A servo motor's encoder needs a closed cover that also carries its cable receptacle and keeps the rear end to IP65. Take the motor's rear face and the shaft axis as datum. The face has a recess 68 mm across and 5 deep, and four M4 threads on an 85 mm circle at 45 degrees. The encoder and its wires fill 51 mm of diameter to 28 behind the face, its mounting in the recess reaches 61 mm across, and a harness loop reaches 37 behind the face. The receptacle faces up, centred 25.5 behind the face; its flange is 38.1 mm square with M3 screws on a 29.4 mm square, and its 28.6 mm back and solder cups hang 9.2 below the seat. Stay within 60 mm behind the face and 60 above the axis. 20,000 a year.

Drum, receptacle block and screw ears make one A380 die casting. The main core forms the drum's hollow, and a single slide forms the way down from the receptacle.

The end wall is 3 mm, so the hollow reaches 42 mm and clears the harness loop by 5. The block's top is at 49.5 mm, which puts the solder cups some 10 mm above the drum's hollow and gives the wires room to bend. Its corners stay solid for the M3 threads, and its front is cored out 6.5 mm deep to keep the metal even. Twenty-two shallow fins add surface round the rest of the drum.

I turn the spigot after casting, 4.7 mm long so that it can't bottom in the recess. Its groove leaves a 1.5 mm O-ring 1.15 mm of room, a squeeze of 23%. The receptacle's seat is milled flat for a gasket.

The part in CadQuery (millimetres):

```python
"""Encoder cover."""

from math import asin, atan2, cos, degrees, hypot, radians, sin, tan
import cadquery as cq

PITCH = {2: 0.4, 2.5: 0.45, 3: 0.5, 4: 0.7, 5: 0.8}
CLEAR = {2: 2.4, 2.5: 2.9, 3: 3.4, 4: 4.5, 5: 5.5}
STOCK = 0.5
DRAFT_OUT = 1.5
DRAFT_IN = 3
BLEND = 0.8
LEAD = 0.5  # lead-in chamfers
COVER_PLAY = 0.1
RING_GROOVE_W = 2.15
RING_GROOVE_DEPTH = 1.15
RING_LAND = 1.2
FRAME = 100
FLANGE_T = 12
HOUSING_L = 133
BRACKET_T = 9
RECESS_D = 68
COVER_L, DRUM_D, FIN_D, FIN_T, FIN_BLEND, FINS_A_TURN, FINS_LEFT_OUT, COVER_DRAFT = 45, 68.8, 74.6, 3.4, 1.4, 28, 6, 0.8
BLOCK_W, BLOCK_TOP, BLOCK_ROOM, ENCODER_SOCKET_AT = 40, 49.5, 31, 179.5
COVER_BORE, COVER_WALL, COVER_SPIGOT_L, COVER_RIM_D, COVER_RIM_T = 61.6, 3, 4.7, 76, 5
COVER_CIRCLE = 85
COVER_EAR_D = 9
BLOCK_POCKET_DEPTH = 6.5
SOCKET_HOLES = 29.4
SOCKET_TAP = 7
SOCKET_BOSS_D = 6.4


def polar(radius, angle):
    return radius * cos(radians(angle)), radius * sin(radians(angle))


def rotated(point, angle):
    return polar(hypot(*point), degrees(atan2(point[1], point[0])) + angle)


def lean(depth, draft):
    return depth * tan(radians(draft))


BRACKET_AT = FLANGE_T + HOUSING_L
COVER_AT = BRACKET_AT + BRACKET_T
COVER_SCREWS = [polar(COVER_CIRCLE / 2, 45 + 90 * k) for k in range(4)]
SOCKET_SCREWS = [(x * SOCKET_HOLES / 2, y * SOCKET_HOLES / 2) for x, y in ((1, 1), (-1, 1), (-1, -1), (1, -1))]


def turned(points):
    """A section through (radius, z), revolved about the Z axis."""
    return cq.Workplane("XZ").polyline(points).close().revolve(360, (0, 0, 0), (0, 1, 0))


def spun(radius, angle):
    """A place at the polar point, turned to face outward."""
    return cq.Location((*polar(radius, angle), 0), (0, 0, 1), angle)


def tapped(size, thread):
    """A blind tapped hole with the drill's point, up from z = 0."""
    drill, depth = (size - PITCH[size]) / 2, thread + 3 * PITCH[size]
    return turned([
        (0, 0), (size / 2, 0), (size / 2, thread), (drill, thread),
        (drill, depth), (0, depth + drill / tan(radians(59))),
    ])


def socket_room(width):
    """The hollow under a receptacle: a square less the four screw bosses."""
    boss, half = SOCKET_HOLES / 2 - SOCKET_BOSS_D / 2, width / 2
    outer = hypot(half, boss)
    return (
        cq.Sketch()
        .rect(width, 2 * boss)
        .rect(2 * boss, width)
        .clean()
        .vertices().filter(lambda v: hypot(v.X, v.Y) < outer - 0.01).fillet(2)
        .reset()
        .vertices().filter(lambda v: hypot(v.X, v.Y) > outer - 0.01).fillet(1.5)
        .reset()
    )


def cover_roof(height=BLOCK_TOP):
    """The workplane on the block's top, facing down into the block."""
    return cq.Workplane("XZ", origin=(0, height, ENCODER_SOCKET_AT - COVER_AT))


def cover_core():
    """The drum's hollow, which the die's main core forms."""
    mouth, floor = -COVER_SPIGOT_L - STOCK, COVER_L - COVER_WALL
    top = COVER_BORE / 2 - lean(floor - mouth, DRAFT_OUT)
    return turned([(0, mouth), (COVER_BORE / 2, mouth), (top, floor), (0, floor)]).edges(">Z").fillet(1.5)


def cover_shaft():
    """The way from the receptacle down into the drum, which a slide forms."""
    return cover_roof(BLOCK_TOP + 2).placeSketch(socket_room(BLOCK_ROOM)).extrude(BLOCK_TOP - 22, taper=2)


def cover_outline(z):
    """Drum, fins and block at the level z; the draft takes the same off every face."""
    pitch, less = 360 / FINS_A_TURN, lean(z + STOCK, COVER_DRAFT)
    first, top, drum = 90 + pitch * (FINS_LEFT_OUT + 1) / 2, BLOCK_TOP + STOCK + lean(COVER_L - z, COVER_DRAFT), DRUM_D / 2 - less
    tip = FIN_D / 2 - less
    return (
        cq.Sketch()
        .push([spun(0, 90)]).circle(drum)
        .reset()
        .push([spun(tip - 3, first + pitch * k) for k in range(FINS_A_TURN - FINS_LEFT_OUT)])
        .rect(6, FIN_T - 2 * less)
        .reset()
        .push([(0, top / 2)]).rect(BLOCK_W - 2 * less, top)
        .reset()
        .clean()
        .vertices().filter(lambda v: abs(hypot(v.X, v.Y) - drum) < 0.01).fillet(FIN_BLEND + less)
        .reset()
        .vertices().filter(lambda v: hypot(v.X, v.Y) > tip - 0.01).fillet(1.3 - less)
        .reset()
        .moved(cq.Location((0, 0, z)))
    )


def cover_rim():
    """The rim with its four screw ears, blended into the round."""
    radius, ear, centre, blend = COVER_RIM_D / 2, COVER_EAR_D / 2, COVER_CIRCLE / 2, 1.5
    foot = degrees(asin((ear + blend) / (radius + blend)))  # where a blend meets the round, off the ear's middle
    neck = (radius + blend) * cos(radians(foot))  # where it meets the ear's flank
    rim = cq.Workplane("XY", origin=(0, 0, -STOCK)).moveTo(*rotated((neck, -ear), 45))
    for angle in (45, 135, 225, 315):
        rim = (
            rim
            .lineTo(*rotated((centre, -ear), angle))
            .threePointArc(polar(centre + ear, angle), rotated((centre, ear), angle))
            .lineTo(*rotated((neck, ear), angle))
            .tangentArcPoint(polar(radius, angle + foot), relative=False)
            .threePointArc(polar(radius, angle + 45), polar(radius, angle + 90 - foot))
            .tangentArcPoint(rotated((neck, -ear), angle + 90), relative=False)
        )
    return rim.close().extrude(COVER_RIM_T + STOCK, taper=DRAFT_IN)


def cover_casting():
    """The encoder cover as it leaves the die, which parts at the rim's front face."""
    finned = cq.Workplane("XY").placeSketch(cover_outline(-STOCK), cover_outline(COVER_L)).loft(ruled=True)
    spigot = RECESS_D / 2 + STOCK
    pocket = (  # cores the block's front out
        cq.Sketch()
        .push([(0, (BLOCK_TOP - COVER_WALL) / 2)])
        .rect(BLOCK_W - 2 * COVER_WALL + 1, BLOCK_TOP - COVER_WALL)
        .reset()
        .circle(RECESS_D / 2 + 2, mode="s")
        .vertices().fillet(1.5)
        .reset()
    )
    return (
        finned
        .union(cover_rim())
        .union(turned([
            (0, -COVER_SPIGOT_L - STOCK), (spigot, -COVER_SPIGOT_L - STOCK),
            (spigot + lean(COVER_SPIGOT_L, DRAFT_IN), -STOCK), (0, -STOCK),
        ]))
        .cut(
            cq.Workplane("XY", origin=(0, 0, -STOCK))
            .placeSketch(pocket)
            .extrude(BLOCK_POCKET_DEPTH + STOCK, taper=4)
        )
        .edges().filter(lambda e: abs(e.Center().z - BLOCK_POCKET_DEPTH) < 0.01).fillet(BLEND)
        .cut(cover_core())
        .cut(cover_shaft())
    )


# What facing takes off, around the spigot and in front of it
r, reach = (RECESS_D - COVER_PLAY) / 2, FRAME * 0.56
facing = turned([
    (r - 5, -COVER_SPIGOT_L), (r - 0.3, -COVER_SPIGOT_L), (r, -COVER_SPIGOT_L + LEAD),
    (r, 0), (reach, 0), (reach, -COVER_L), (r - 5, -COVER_L),
])

# The spigot's O-ring groove
root = RECESS_D / 2 - RING_GROOVE_DEPTH
groove = turned([
    (root, -RING_LAND), (root + 3, -RING_LAND),
    (root + 3, -RING_LAND - RING_GROOVE_W), (root, -RING_LAND - RING_GROOVE_W),
])

socket_tap = tapped(3, SOCKET_TAP).val()

cover = (
    cover_casting()
    .cut(facing)
    .cut(groove)
    .cut(cover_roof().rect(FRAME, FRAME).extrude(-5))
    .cut(cq.Workplane("XY").pushPoints(COVER_SCREWS).circle(CLEAR[4] / 2).extrude(COVER_RIM_T))
    .cut(cover_roof().pushPoints(SOCKET_SCREWS).eachpoint(lambda at: socket_tap.moved(at), useLocalCoordinates=True))
)

result = cover
```
